Bed of a two-axis precision stage; 40 a year, in rooms at 20 ± 2 °C. Datum: middle of the underside, x to the rear.

- Top: two rails, 700 long and 23 wide, at y = ±210; twelve M6 each at 60 pitch. Flat within 6 µm.
- Two granite columns, 98 (x) by 130, centred at x = 247, y = ±395. Each has four M12 x 130 bolts from below on 50 x 80, and two 8 mm dowels 40 apart.
- Ball screw along y = 0, 28 above its supports' seat. Supports, 48 high, at x = 235 and -253; 60 mm square servo from x = 340. The table passes 40 above the top.
- Support pads, 50 across: (-305, ±380), (400, 0); spares (305, ±260).
- Four M16 frame studs on 746 x 762.
- Loads: table 50 kg, bridge with head 100 kg, 1,100 N on a corner.
- Lifted by its sides; end stops and covers screw on.

The rails need a surface that stays flat, so the base is black granite, diamond-milled, ground and lapped. Its plan of 900 x 940 leaves 100 beyond each rail end for stops and covers, and 10 outside the columns.

At 120 thick, 110 under the channel, it sags about 0.5 µm under the table: 491 N x 705³ / (48 x 70,000 x 1.04e8).

The top is one plane without shoulders, so it can be lapped in one go. A channel 106 wide and 10 deep sinks the screw supports to 38, 2 below the table. From x = 340 its floor drops 3 more, because the servo reaches 2 below the supports' seat.

Column bolts pass through 14 mm holes. Their heads sit in bores 22 wide and 24 deep, which leave 96 of stone to clamp. The 20 mm stud holes give an M16 2 mm each way. All threads go into bonded inserts, so the stone's blind seats are plain and flat-floored. Four in the sides, 70 up, take lifting eyes.

The model, in FreeCAD:

```python
"""Base. Origin: the middle of the underside."""

import FreeCAD as App
import Part
from FreeCAD import Vector

EDGE = 2  # chamfer on the stones' outer edges
LIP = 1  # chamfer on the channels' lips and the large holes
LEAD_IN = 0.5  # chamfer on seats and turned ends
BASE_L, BASE_W, BASE_H = 900, 940, 120
CHANNEL_W = 106  # room for the buyer's ball screws, in base and beam
BASE_CHANNEL_DEPTH = 10
TIE_HOLE_D, TIE_HOLE_GRID = 20, (746, 762)
HANDLING_X, HANDLING_Z = (-302, 373), 70
BELLOWS_SPAN, BELLOWS_PITCH, BELLOWS_CHANNEL_PITCH = 878, 200, 74
COVER_PITCH, COVER_SPAN = 274, 636
HOME_GRID = (24, 578)
LIMIT_SPAN, LIMIT_PITCH, LIMIT_Y = 712, 20, -155
CHAIN_X, CHAIN_GRID = -367, (72, 752)
BUFFER_PITCH, BASE_BUFFER_X = 24, 377
SUPPORT_SPAN, SUPPORT_PITCH = 54, 15  # feet of BK15 and BF15 ball screw supports: 6.6 holes for M6, centre height 28
BASE_FIXED_X, BASE_FLOATING_X = 235, -253
MOTOR_OFFSET, MOTOR_PITCH = 77, 30  # motor bracket beyond the fixed support
MOTOR_BAY_OFFSET, MOTOR_BAY_DEPTH, MOTOR_BAY_R = 105, 3, 12  # the floor steps down behind the bracket, 1 clear of a 60 square servo
BRIDGE_X = 198  # front face of columns and beam
COLUMN_D = 98
COLUMN_W = 130
FOOT_BOLT_GRID = (50, 80)
FOOT_DOWEL_SPAN = 40
BEAM_L = 920
INSERTS = {  # diameter, length
    "Insert M4": (9.8, 16),
    "Insert M5": (11.8, 20),
    "Insert M6": (12.8, 27),
    "Slim insert M6": (10.8, 30),  # leaves 4 of stone between a BK15's screws
    "Insert M16": (29.8, 60),
}
BOND_GAP = 0.1  # epoxy, a side
SUNK = 0.3  # inserts lie below the lapped face, so that rails bear on stone
BOLT_HOLE_D, BOLT_BORE_D = 14, 22
FOOT_BORE_DEPTH = 24
BUSH_D = 14.8
BUSH_L = 20
PAD_D = 49.8
PAD_RECESS = 8
SPARE_PAD_Y = 260  # two more pads, for the steadying jacks of the buyer's five-jack stand
RAIL_HOLES = 12
RAIL_PITCH = 60
BASE_GAUGE = 420
JACK_X = 305
JACK_Y = 380
REAR_JACK_X = 400  # well behind the bridge, so that the front pair bears half the weight
COLUMN_X, COLUMN_Y = BRIDGE_X + COLUMN_D / 2, (BEAM_L - COLUMN_W) / 2
SIDES = (-1, 1)
UP = Vector(0, 0, 1)
DOWN = Vector(0, 0, -1)


def grid(pitch_u, pitch_v, count_u=2, count_v=2, at=(0, 0)):
    """A centred rectangular pattern of points."""
    return [(at[0] + (i - (count_u - 1) / 2) * pitch_u, at[1] + (j - (count_v - 1) / 2) * pitch_v)
            for j in range(count_v) for i in range(count_u)]


SEAT_SIZES = {name: (d + 2 * BOND_GAP, length + SUNK) for name, (d, length) in INSERTS.items()}
SEAT_SIZES["Slip bush"] = (BUSH_D + 2 * BOND_GAP, BUSH_L + SUNK)
SEAT_SIZES["Support pad"] = (PAD_D + 2 * BOND_GAP, PAD_RECESS)
JACKS = [(-JACK_X, -JACK_Y), (-JACK_X, JACK_Y), (REAR_JACK_X, 0)]
SPARE_PADS = [(JACK_X, side * SPARE_PAD_Y) for side in SIDES]
FOOT_BOLTS = [p for side in SIDES for p in grid(*FOOT_BOLT_GRID, at=(COLUMN_X, side * COLUMN_Y))]
FOOT_DOWELS = [p for side in SIDES for p in grid(0, FOOT_DOWEL_SPAN, 1, at=(COLUMN_X, side * COLUMN_Y))]
BASE_RAIL_SCREWS = grid(RAIL_PITCH, BASE_GAUGE, RAIL_HOLES)


def level(z, points):
    return [Vector(x, y, z) for x, y in points]


CHANNEL_FLOOR = BASE_H - BASE_CHANNEL_DEPTH
BASE_BAY_X = BASE_FIXED_X + MOTOR_BAY_OFFSET
HANDLING_SEATS = [("Insert M16", Vector(0, side, 0), [Vector(x, side * BASE_W / 2, HANDLING_Z) for x in HANDLING_X]) for side in SIDES]
BASE_SEATS = [  # piece, facing, points
    ("Insert M6", UP, level(BASE_H, BASE_RAIL_SCREWS)),
    ("Insert M6", UP, level(BASE_H, grid(BELLOWS_SPAN, BELLOWS_PITCH, 2, 4))),
    ("Insert M6", UP, level(BASE_H, grid(*CHAIN_GRID, at=(CHAIN_X, 0)))),
    ("Insert M5", UP, level(BASE_H, grid(*HOME_GRID))),
    *[("Insert M5", UP, level(BASE_H, grid(BUFFER_PITCH, BASE_GAUGE, at=(side * BASE_BUFFER_X, 0)))) for side in SIDES],
    ("Insert M4", UP, level(BASE_H, grid(COVER_PITCH, COVER_SPAN, 4))),
    ("Insert M4", UP, level(BASE_H, grid(LIMIT_SPAN, LIMIT_PITCH, at=(0, LIMIT_Y)))),
    ("Insert M4", UP, level(CHANNEL_FLOOR, grid(0, BELLOWS_CHANNEL_PITCH, 1, at=(-BELLOWS_SPAN / 2, 0)))),
    ("Insert M4", UP, level(CHANNEL_FLOOR - MOTOR_BAY_DEPTH, grid(0, BELLOWS_CHANNEL_PITCH, 1, at=(BELLOWS_SPAN / 2, 0)))),
    ("Slim insert M6", UP, level(CHANNEL_FLOOR, grid(0, SUPPORT_SPAN, 1, at=(BASE_FLOATING_X, 0)))),
    ("Slim insert M6", UP, level(CHANNEL_FLOOR, grid(SUPPORT_PITCH, SUPPORT_SPAN, at=(BASE_FIXED_X, 0)))),
    ("Insert M5", UP, level(CHANNEL_FLOOR, grid(MOTOR_PITCH, SUPPORT_SPAN, at=(BASE_FIXED_X + MOTOR_OFFSET, 0)))),
    *HANDLING_SEATS,
    ("Slip bush", UP, level(BASE_H, FOOT_DOWELS)),
    ("Support pad", DOWN, level(0, JACKS + SPARE_PADS)),
]


def bore_seats(stone, patterns):
    """Blind, flat-bottomed seats with a lead-in in the stone."""
    return stone.cut([place(seat_shape(*SEAT_SIZES[piece]), p, facing)
                      for piece, facing, points in patterns for p in points])


def place(shape, point, facing):
    return shape.transformed(App.Placement(point, App.Rotation(UP, facing)).toMatrix())


def seat_shape(d, depth, lead_in=LEAD_IN):
    bore = Part.makeCylinder(d / 2, depth - lead_in, Vector(0, 0, -depth))
    mouth = Part.makeCone(d / 2, d / 2 + lead_in, lead_in, Vector(0, 0, -lead_in))
    return bore.fuse(mouth)


def sink_motor_bay(stone, floor_end, length):
    """Lowers the end of a channel along x in the stone; floor_end lies on the floor at that end."""
    bay = Part.makeBox(2 * length, CHANNEL_W, MOTOR_BAY_DEPTH, floor_end + Vector(-length, -CHANNEL_W / 2, -MOTOR_BAY_DEPTH))
    bay = bay.makeFillet(MOTOR_BAY_R, [e for e in bay.Edges if e.BoundBox.ZLength > 1])
    return stone.cut(bay)


def channel_outline(depth):
    """Section of a screw channel with chamfered lips, below the face at v = 0."""
    half = [(CHANNEL_W / 2, -depth), (CHANNEL_W / 2, -LIP), (CHANNEL_W / 2 + LIP, 0)]
    return half + [(-u, v) for u, v in reversed(half)]


base = Part.makeBox(BASE_L, BASE_W, BASE_H, Vector(-BASE_L / 2, -BASE_W / 2, 0))
base = base.makeChamfer(EDGE, [e for e in base.Edges if e.BoundBox.ZLength > 1])
base = base.makeChamfer(EDGE, [e for e in base.Edges if e.BoundBox.ZLength < 1])

outline = [Vector(-BASE_L / 2, u, BASE_H + v) for u, v in channel_outline(BASE_CHANNEL_DEPTH)]
channel = Part.Face(Part.makePolygon(outline + outline[:1])).extrude(Vector(BASE_L, 0, 0))
base = base.cut(channel)
base = sink_motor_bay(base, Vector(BASE_L / 2, 0, CHANNEL_FLOOR), BASE_L / 2 - BASE_BAY_X)
base = base.removeSplitter()

base = base.cut([place(seat_shape(TIE_HOLE_D, BASE_H, LIP), p, UP) for p in level(BASE_H, grid(*TIE_HOLE_GRID))])

# column bolts
base = base.cut([Part.makeCylinder(BOLT_HOLE_D / 2, BASE_H, p) for p in level(0, FOOT_BOLTS)])
base = base.cut([place(seat_shape(BOLT_BORE_D, FOOT_BORE_DEPTH), p, DOWN) for p in level(0, FOOT_BOLTS)])

base = bore_seats(base, BASE_SEATS)

result = base.removeSplitter()
Part.show(result)
```
